This cover closes the top of a flight controller, and all plugs must go in with it fitted. The datum is the centre of the board's top face, x across and y along. The board is 38 x 54 mm with screw holes at x ±15.5, y ±23.5, for 2.2 x 13 mm tapping screws that need 4.9 mm of thread below the 1.6 mm board.

At x ±13.5 stand four three-pin plugs each, 7.6 mm wide and 5 mm apart along y, centred on y = 0. Three sockets lie at (-5.5, 21.5), (-5.5, -21.5) and (9.5, -15.5), and a lamp to be seen at (-14, -14). A micro USB socket, about 7.5 x 2.5 mm, faces +y at x = 6. The tray below is 42 x 58 mm and ends 0.2 mm under the datum. Another plate lies 27 mm above the board. Yearly need: 3,000.

The screws set the height: 13 mm less 4.9 mm of thread and 1.6 mm of board leaves 6.5 mm for the lid. That keeps the roof low, with 20 mm above it for plugs and wires. It is moulded in ABS, 1.5 mm thick, and matches the tray's 42 x 58 mm outline.

Four hollow posts end level with the rim and press on the board at its screws. The tray stops 0.2 mm lower, so the posts clamp before the rims can touch.

Each row of four plugs shares one window of 9.6 x 20 mm, about 1 mm wider than the plugs on either side; separate openings would leave thin bars between them. The three sockets have equal windows of 13 x 7.5 mm, and the lamp shows through a 2 mm hole. The USB opening, 9 x 3.6 mm, is a notch open to the rim, so the mould's core forms it without a slide. Its sides lean 4 degrees where the two steels shut on each other.

CAD program (build123d, mm):

```python
"""Controller lid."""

import math
from build123d import *

DRAFT = 1
SHUT_OFF_DRAFT = 4
SHUT_OFF_SLOPE = math.tan(math.radians(SHUT_OFF_DRAFT))
TAPPING_CLEAR = 2.4
CASE = (42, 58)
CASE_WALL = 1.5
CASE_CORNER = 4
LID_H = 6.5
BOSS_D = 4.8
FC_SCREWS = (31, 47)
HEADER_X = 13.5
SOCKET_Y = 21.5
USB_X = 6
FC_SOCKETS = {"J9": (-5.5, SOCKET_Y), "J10": (-5.5, -SOCKET_Y), "J12": (9.5, -15.5)}  # supply, satellite receiver, status unit
PILOT_LAMP, PILOT_WINDOW_D = (-14, -14), 2
HEADER_WINDOW, SOCKET_WINDOW, USB_WINDOW = (9.6, 20), (13, 7.5), (9, 3.6)
UP = (Align.CENTER, Align.CENTER, Align.MIN)
SIDES = (1, -1)


def grid(size):
    return [(sx * size[0] / 2, sy * size[1] / 2) for sx in SIDES for sy in SIDES]


def figure(points, plane=Plane.XZ, corner=0):
    """A closed outline on a plane."""
    area = sum(a[0] * b[1] - a[1] * b[0] for a, b in zip(points, [*points[1:], points[0]]))
    with BuildSketch(plane) as sketch:
        Polygon(*(points if area > 0 else points[::-1]), align=None)
        if corner:
            fillet(sketch.vertices(), corner)
    return sketch.sketch


def open_box(size, wall, corner):
    """A drafted tray, rim on z = 0 and floor at z = size[2]."""
    with BuildPart() as tray:
        with BuildSketch():
            RectangleRounded(size[0], size[1], corner)
        extrude(amount=size[2], taper=DRAFT)
        fillet(tray.edges().group_by(Axis.Z)[-1], wall * 0.8)
        with BuildSketch():
            RectangleRounded(size[0] - 2 * wall, size[1] - 2 * wall, corner - wall)
        extrude(amount=size[2] - wall, taper=DRAFT, mode=Mode.SUBTRACT)
        fillet(tray.edges().filter_by_position(Axis.Z, size[2] - wall - 0.01, size[2] - wall + 0.01), wall / 3)
    return tray.part


def rim_notch(size, x, y, wall):
    """Through the wall of a tray whose outside lies at y; it widens toward the rim."""
    half, high, flare = size[0] / 2, size[1], size[1] * SHUT_OFF_SLOPE
    with BuildPart() as notch:
        extrude(figure([(x - half - flare, 0), (x + half + flare, 0), (x + half, high), (x - half, high)], Plane.XZ.offset(-y)), 1.5 * wall, both=True)
    return notch.part


with BuildPart() as lid:
    add(open_box((*CASE, LID_H), CASE_WALL, CASE_CORNER))
    with Locations(*grid(FC_SCREWS)):
        Cone(BOSS_D / 2, BOSS_D / 2 + 0.1, LID_H - 1, align=UP)
        Cone(TAPPING_CLEAR / 2 + 0.1, TAPPING_CLEAR / 2, LID_H, align=UP, mode=Mode.SUBTRACT)
    with BuildSketch(Plane.XY.offset(LID_H - CASE_WALL)):
        with Locations(*[(s * HEADER_X, 0) for s in SIDES]):
            RectangleRounded(*HEADER_WINDOW, 0.8)
        with Locations(*FC_SOCKETS.values()):
            RectangleRounded(*SOCKET_WINDOW, 0.8)
        with Locations(PILOT_LAMP):
            Circle(PILOT_WINDOW_D / 2)
    extrude(amount=CASE_WALL, taper=DRAFT, mode=Mode.SUBTRACT)
    add(rim_notch(USB_WINDOW, USB_X, CASE[1] / 2, CASE_WALL), mode=Mode.SUBTRACT)  # micro USB

result = lid.part
```
